In the mouth of a thin steel tube with a bore of 8.1 x 9.6 mm and 2.8 mm corners, a bush must guide a second tube of 7.0 x 8.5 mm with 2.25 mm corners, the last stage of a telescopic camera rod. The inner tube slides 71.7 mm; its plastic shoe starts with its stop face 87.7 mm below the mouth, and the bush ends the stroke. When the rod is fully out, a push on the camera head bends the joint by 3.1 N m, and any play is seen as wobble. The outer tube can be pressed inward locally after fitting, but the dents may not touch the inner one. It runs dry for the product's life, and 500,000 are needed each year.

The gap between the tubes is 0.55 mm a side. I give the wall 0.45 mm, with 0.05 mm outside to slip it in and 0.05 mm inside to slide. A plastic sleeve this thin would give under the load, so it is phosphor bronze, which also runs dry on steel.

The stroke sets the length: 87.7 − 71.7 = 16 mm, and the lower end is the stop.

It is sawn from drawn profile tube and drilled with four 2 mm holes, on the two narrow sides, 3 and 8 mm below the mouth. The outer tube is dimpled 0.3 mm into them, which leaves 0.25 mm to the sliding tube.

This is a weak place in the rod. The shoe bears about 18 mm below the mouth, so 3.1 N m puts 3.1 / 0.018 = 170 N on the bush's top edge. Whether the thin wall stays round there is to be tested.

The model, in FreeCAD:

```python
"""Small bush; z = 0 at its lower end, the tube's mouth at z = 16."""

import FreeCAD as App
import Part
from FreeCAD import Vector

TUBE_SIZE = (11.5, 13, 4.5)
TUBE_STEP = 1.5
TUBE_WALL = 0.2
BUSH_L = 32
BUSH_WALL = 0.45
BUSH_FIT = 0.05
SHOE_FLANGE = 4
SHOE_PLUG = 4
BUSH_HOLE = 2
BUSH_DIMPLES = (3, 8)


def rod(d, z0, z1):
    return Part.makeCylinder(d / 2, z1 - z0, Vector(0, 0, z0))


def tube_section(stage, inset=0):
    w, h, r = TUBE_SIZE
    t = stage * TUBE_STEP / 2 + inset
    return w - 2 * t, h - 2 * t, r - t


def bush_length(stage):
    return BUSH_L - stage * (SHOE_FLANGE + SHOE_PLUG)


def rounded_block(w, h, r, length):
    """A block centred on z, its upright edges rounded."""
    block = Part.makeBox(w, h, length, Vector(-w / 2, -h / 2, 0))
    upright = [e for e in block.Edges if abs(e.CenterOfMass.z - length / 2) < 1e-6 and e.BoundBox.ZLength > length / 2]
    return block.makeFillet(r, upright)


def hollow(stage, inset, wall, length):
    outer = rounded_block(*tube_section(stage, inset), length)
    inner = rounded_block(*tube_section(stage, inset + wall), length)
    return outer.cut(inner)


def on_flanks(stage, inset, levels):
    """Places on the two narrow sides of a tube; local z points inward."""
    h = tube_section(stage, inset)[1]
    return [App.Placement(Vector(0, k * h / 2, z), App.Rotation(Vector(0, 0, 1), Vector(0, -k, 0))) for z in levels for k in (-1, 1)]


stage = 2

length = bush_length(stage)
sleeve = hollow(stage, TUBE_WALL + BUSH_FIT, BUSH_WALL, length)
for place in on_flanks(stage, TUBE_WALL, [length - z for z in BUSH_DIMPLES]):
    sleeve = sleeve.cut(rod(BUSH_HOLE, -1, 1).transformed(place.toMatrix()))

result = sleeve
Part.show(result)
```
